- Carries 50 litres of crop spray in a drone, and lifts out upward.
- Datum: ground under the drone's centre; x across, y rearward, z up.
- It hangs between two beams with inner faces at x ±170. Limits: y −215 in front; behind, y 118 up to z 540 and y 145 above.
- Four weighing supports at x ±186: the tank's undersides there lie at z 630 (y −160) and z 582 (y 80), about 26 mm over the beams.
- Two 110 mm filler openings at (±126, −35, 781), facing 11° outward. A collar, 146 × 176 mm, is welded round each.
- Outlet, 22.5 mm, at (0, −128, 252), which must be the lowest point. Level switch, 16 mm, in the front wall at z 317.
- Load: 500 N of liquid, up to 2.1 g.
- Sun, pesticides.
- 200 a year.

Fifty litres won't fit between the beams alone. The belly is 328 mm wide, 6 mm clear of each beam while empty, and above them the tank spreads into shoulders 464 mm wide. They add volume and give the flat undersides for weighing. Inside the walls there are about 50.3 litres.

A closed hollow body at 200 a year suits rotational moulding: the mould sees no pressure and costs far less than one for blow moulding. HDPE stands up to the chemicals and can be welded to its fittings. It must be a UV-stabilised grade, as plain HDPE turns brittle in the sun. The mould parts on the centre plane.

The wall is 3 mm. Liquid 0.54 m deep presses on the floor with only 5.3 kPa, or 11 kPa at 2.1 g. But plain flat sides on the belly, about 240 × 230 mm, bulge: 2.8 kPa at their middle pushes them out about 4 mm, and about 7 mm when they are warm and the load is 2.1 g. They then touch the beams, and the weighing reads false. So two level grooves run round the belly's sides and back, at z 470 and 535, each half-round, 15 mm deep and 30 mm wide. Warm and at 2.1 g, each carries 5.9 kPa on 75 mm of height, or 0.44 N/mm, over 240 mm. With a second moment of about 9,000 mm⁴, a modulus of 400 MPa and its rear end held by the corner, it bends 0.44 × 240⁴ / (185 × 400 × 9,000) = 2.2 mm. The flat strips beside it and the give of the corner add less than 1 mm, so the bulge stays at about 3 mm, half the gap. The grooves take 0.7 litres. Being half-round, they leave the mould easily and let the spray run off inside. Their lips are drawn sharp; the mould maker rounds them 3 mm. Outer corners are rounded 10 mm and the shoulders blended into the belly, so powder flows evenly and stress doesn't gather there. The bottom slopes to a small flat round the outlet. Fillers are routed and the small ports drilled after moulding.

The part in CadQuery (millimetres):

```python
"""Tank."""

import math
import cadquery as cq

SIDES = {1: "left", -1: "right"}
CELLS = [(-160, 630), (80, 582)]  # y and height of the tank's shoulders
TANK_R, TANK_BLEND, TANK_WALL, TANK_FLOOR, TANK_FRONT = 10, 5, 3, 252, -206
CAP_X, CAP_Y, CAP_Z, CAP_TILT = 126, -35, 781, 11
FILLER_D = 110
SUMP_Y = -128
SUMP_D = 22.5
LEVEL_Z = 317
LEVEL_D = 16
BELLY_X, BELLY_Y = 164, 113  # outer faces of the belly's sides and back
BELLY_R = 45
GROOVE_Z, GROOVE_R = (470, 535), 15  # half-round grooves that keep the belly from bulging against the beams


def deck_corner(x, y):
    """A corner under the sloping deck that carries a filler collar."""
    tilt = math.radians(CAP_TILT)
    return x, y, CAP_Z - (x - CAP_X) * math.tan(tilt) - TANK_R / math.cos(tilt)


TANK_LOBES = [
    [(118, TANK_FRONT + TANK_R, 655), (154, -160, 655), (154, 78, 655), (130, 103, 655), (118, TANK_FRONT + TANK_R, 305), (154, -160, 345), (154, 78, 430),
     (130, 103, 420), (128, 78, 378), (40, -155, TANK_FLOOR + TANK_R), (40, -108, TANK_FLOOR + TANK_R), (108, -100, 284)],
    [(170, -199, CELLS[0][1] + TANK_R), (222, -165, CELLS[0][1] + TANK_R), (222, 85, CELLS[0][1] + TANK_R), (175, 132, CELLS[0][1] + TANK_R),
     (170, -199, 690), (222, -165, 668), (222, 85, 662), (175, 132, 664), (192, -120, 716), (192, 40, 716), (90, -199, 730), (85, -135, 778), (90, 128, 735), (60, 70, 778)],
    [(218, 25, CELLS[1][1] + TANK_R), (218, 85, CELLS[1][1] + TANK_R), (174, 129, CELLS[1][1] + TANK_R), (218, -75, 652), (218, 85, 652), (174, 129, 652)],
    [*(deck_corner(x, y) for x, y in [(50, -124), (178, -124), (197, -105), (197, 35), (178, 54), (50, 54)]), (172, -122, 680), (188, -104, 680), (188, 32, 680), (172, 50, 680)],
]


def convex_hull(corners):
    """The convex polyhedron round these corners, with one face per plane."""
    points = [cq.Vector(*c) for c in corners]
    faces = {}
    for i, a in enumerate(points):
        for j, b in enumerate(points[i + 1:], i + 1):
            for c in points[j + 1:]:
                normal = (b - a).cross(c - a)
                if normal.Length < 1e-6:
                    continue
                normal = normal.normalized()
                heights = [(p - a).dot(normal) for p in points]
                if max(heights) > 1e-6 and min(heights) < -1e-6:
                    continue
                flat = tuple(n for n, h in enumerate(heights) if abs(h) <= 1e-6)
                if flat in faces:
                    continue
                ring = [points[n] for n in flat]
                centre = sum(ring, cq.Vector(0, 0, 0)) * (1 / len(ring))
                u = (a - centre).normalized()
                v = normal.cross(u)
                ring.sort(key=lambda p: math.atan2((p - centre).dot(v), (p - centre).dot(u)))
                faces[flat] = cq.Face.makeFromWires(cq.Wire.makePolygon(ring, close=True))
    return cq.Solid.makeSolid(cq.Shell.makeShell(list(faces.values())))


def lobe(corners, radius):
    """The convex body round these corners, grown by a radius."""
    grown = cq.Workplane(obj=convex_hull(corners)).shell(radius).val()
    return cq.Solid.makeSolid(max(grown.Shells(), key=lambda shell: shell.Area()))


def sided(point, side):
    return side * point[0], *point[1:]


def both_sides(corners):
    return [sided(c, side) for c in corners for side in SIDES]


def creases(solid):
    def angle(edge):
        middle = edge.positionAt(0.5)
        normals = [face.normalAt(middle) for face in edge.ancestors(solid, "Face").Faces()]
        return math.degrees(normals[0].getAngle(normals[-1]))
    return [edge for edge in solid.Edges() if edge.Length() > 0.01 and angle(edge) > 1]


def groove_bars(inset=0):
    """Round bars, half sunk in the belly's sides and back, that shape its grooves or, a wall thicker, the ribs inside."""
    start = (BELLY_X, TANK_FRONT - 30)
    path = (
        cq.Workplane("XY")
        .moveTo(*start)
        .lineTo(BELLY_X, BELLY_Y - BELLY_R)
        .tangentArcPoint((-BELLY_R, BELLY_R))
        .lineTo(-BELLY_X + BELLY_R, BELLY_Y)
        .tangentArcPoint((-BELLY_R, -BELLY_R))
        .lineTo(-BELLY_X, TANK_FRONT - 30)
        .wire()
        .val()
    )
    bar = cq.Workplane("XZ", origin=(*start, 0)).circle(GROOVE_R + inset).sweep(path)
    return [bar.translate((0, 0, z)) for z in GROOVE_Z]


def tank_body(inset=0):
    """The outside or, a wall further in, the 50 litres; the shoulders are blended into the belly."""
    whole, *shoulders, decks = (lobe(both_sides(corners), TANK_R - inset) for corners in TANK_LOBES)
    for shoulder in shoulders:
        whole = whole.fuse(shoulder).Solids()[0]
        whole = whole.fillet(TANK_BLEND + inset, creases(whole))
    whole = whole.fuse(decks).Solids()[0]
    if inset:
        whole = whole.fillet(inset, creases(whole))
    body = cq.Workplane(obj=whole)
    for bar in groove_bars(inset):
        body = body.cut(bar)
    return body


tank = tank_body().cut(tank_body(TANK_WALL))
for side in SIDES:
    tilt = math.radians(side * CAP_TILT)
    cap_plane = cq.Plane(origin=(side * CAP_X, CAP_Y, CAP_Z), xDir=(math.cos(tilt), 0, -math.sin(tilt)), normal=(math.sin(tilt), 0, math.cos(tilt)))
    tank = tank.cut(cq.Workplane(cap_plane).circle(FILLER_D / 2).extrude(-2 * TANK_WALL))
tank = tank.cut(cq.Workplane("XY", origin=(0, SUMP_Y, TANK_FLOOR)).circle(SUMP_D / 2).extrude(2 * TANK_WALL))
tank = tank.cut(cq.Workplane("XZ", origin=(0, TANK_FRONT, LEVEL_Z)).circle(LEVEL_D / 2).extrude(-2 * TANK_WALL))

result = tank
```
